In a small servo gearbox, a hardened steel pin of 2.5 mm stands upright in an aluminium deck and carries two gears. We need the piece that holds its foot.

The deck has a blind hole of 3.5 mm, 2.4 mm deep from the deck's surface, with a 0.15 mm chamfer. The pin is pushed down to the floor of the hole and must then stand fast. The lower gear rotates on the pin at about 3,900 rpm. Its bore opens to 3.1 mm at the underside, which should run about 0.25 mm above the deck and not touch the aluminium. It weighs next to nothing, so thrust is slight.

When the servo stalls, the pin's foot pushes sideways with about 300 N. The gearbox is greased. Quantity: 10,000 a year.

The piece has two jobs: to grip the pin, and to give the steel gear a face to run on. Free-machining brass does both, and it comes off a lathe complete.

The shank is 3.52 mm for the 3.5 mm hole, and the bore is reamed to 2.48 mm for the 2.5 mm pin, so both are press fits. The shank goes 1.9 mm down and leaves 0.5 mm of the hole free under it, so the pin and not the bush finds the floor. At 300 N the pin presses on the brass with 300 / (2.5 x 1.8) = 67 MPa, and the bush, between its chamfers, on the aluminium with 300 / (3.5 x 1.6) = 54 MPa.

A flange 4.5 mm across and 0.2 mm thick sets the height and lifts the gear off the deck. It reaches well past the 3.1 mm opening of the gear's bore. A 0.3 mm chamfer at the top of the bore guides the pin in.

The part in build123d (millimetres):

```python
"""Deck bush."""

from build123d import *

LEAD_IN, FINE_CHAMFER = 0.3, 0.15
PRESS = 0.02
MIDDLE_PIN_D = 2.5
DECK_BUSH_WALL = 0.5
DECK_BUSH_H = 1.9
BUSH_FLANGE_W, BUSH_FLANGE_H = 0.5, 0.2


def half_section(*corners):
    """Half of a round piece's section, from (radius, height) corners."""
    with BuildSketch(Plane.XZ) as section:
        with BuildLine():
            Polyline(*corners, close=True)
        make_face()
    return section.sketch


pin_d = MIDDLE_PIN_D
press = PRESS

bore, shank = (pin_d - press) / 2, pin_d / 2 + DECK_BUSH_WALL + PRESS / 2
flange = pin_d / 2 + DECK_BUSH_WALL + BUSH_FLANGE_W
with BuildPart() as bush:
    revolve(half_section(
        (bore, -DECK_BUSH_H), (shank - FINE_CHAMFER, -DECK_BUSH_H), (shank, FINE_CHAMFER - DECK_BUSH_H), (shank, 0), (flange, 0), (flange, BUSH_FLANGE_H),
        (bore + LEAD_IN, BUSH_FLANGE_H), (bore, BUSH_FLANGE_H - LEAD_IN)), Axis.Z)

result = bush.part
```
